Each track wheel on our crawler turns on two 6204 bearings, and their inner rings have to be held apart while the axle nuts clamp the stack with 20 kN. Measured from the wheel's middle, the rings' facing sides are at -39 and +39 mm. Their bore is 20 mm and their shoulders are about 28.6 mm across. Between them the wheel's bore is 41 mm, and it turns while your part stands still. That bore ends in two shoulders, also at -39 and +39 mm, which the bearings' outer rings are pressed against.

The order of assembly matters: bearings go in first, and the 20 mm axle, with a 2 mm chamfer on its end, is pushed through last, when nobody can see inside. Twelve wheels a machine makes 1,800 pieces a year. The space is sealed.

A 78 mm tube does the clamping: 28 mm outside, to stay within the rings' shoulders, and 20.2 mm inside, to slide over the axle. After the end chamfers about 150 mm² bears on each ring, so 20 kN gives 133 MPa, which S235 takes.

The tube's length needs a close tolerance. If the tube is shorter than the distance between the wheel's shoulders, the nuts draw the inner rings together and up to 20 kN goes through the balls, where a 6204 stands about 6.6 kN at rest. The clamping also shortens the tube: 20 kN on its 295 mm² section is 68 MPa, which takes 0.025 mm off 78 mm. So I make the tube 78 mm +0.05/0 after plating, and ask the wheel's designer for shoulders 78 mm -0.03/-0.08 apart. Clamped, the tube is then 0.005 to 0.105 mm longer than that distance, and never the shorter.

The blind assembly shapes the rest. A plain 28 mm tube could drop 6.5 mm in the 41 mm bore, and the axle's end would strike its face. A band in the middle, 38 mm in diameter and 8 mm wide, limits the drop to 1.5 mm and still clears the turning wheel. A 1.5 mm chamfer in each end of the bore then leads the axle in.

I turn it from thick tube, which gives the band and square end faces, and zinc-plate it.

The model, in OpenSCAD:

```openscad
// Road spacer.

$fn = 96;

ROAD_HUB_L = 120;
BEARING_W = 14;
SEAL_W = 7;
COLLAR_D = 28;
COLLAR_BORE = 20.2;
SPACER_BAND = [38, 8];
SPACER_LEAD = 1.5;

// A half section and its mirror image in z = 0.
function both_ends(half) =
    concat(half, [for (i = [len(half) - 1 : -1 : 0]) [half[i][0], -half[i][1]]]);

// Between the inner rings. Its band keeps it within 1.5 of the hub's axis, so that the axle finds its bore.
module spacer(hub_l) {
    band_d = SPACER_BAND[0];
    band_w = SPACER_BAND[1];
    end = hub_l / 2 - SEAL_W - BEARING_W;
    r = COLLAR_D / 2;
    bore = COLLAR_BORE / 2;

    rotate_extrude()
        polygon(both_ends([
            [bore, end - SPACER_LEAD],
            [bore + SPACER_LEAD, end],
            [r - 0.5, end],
            [r, end - 0.5],
            [r, band_w / 2],
            [band_d / 2 - 0.5, band_w / 2],
            [band_d / 2, band_w / 2 - 0.5]
        ]));
}

// Its length is 78 +0.05/0 after plating: a shorter one would let the nuts load the balls.
spacer(ROAD_HUB_L);
```
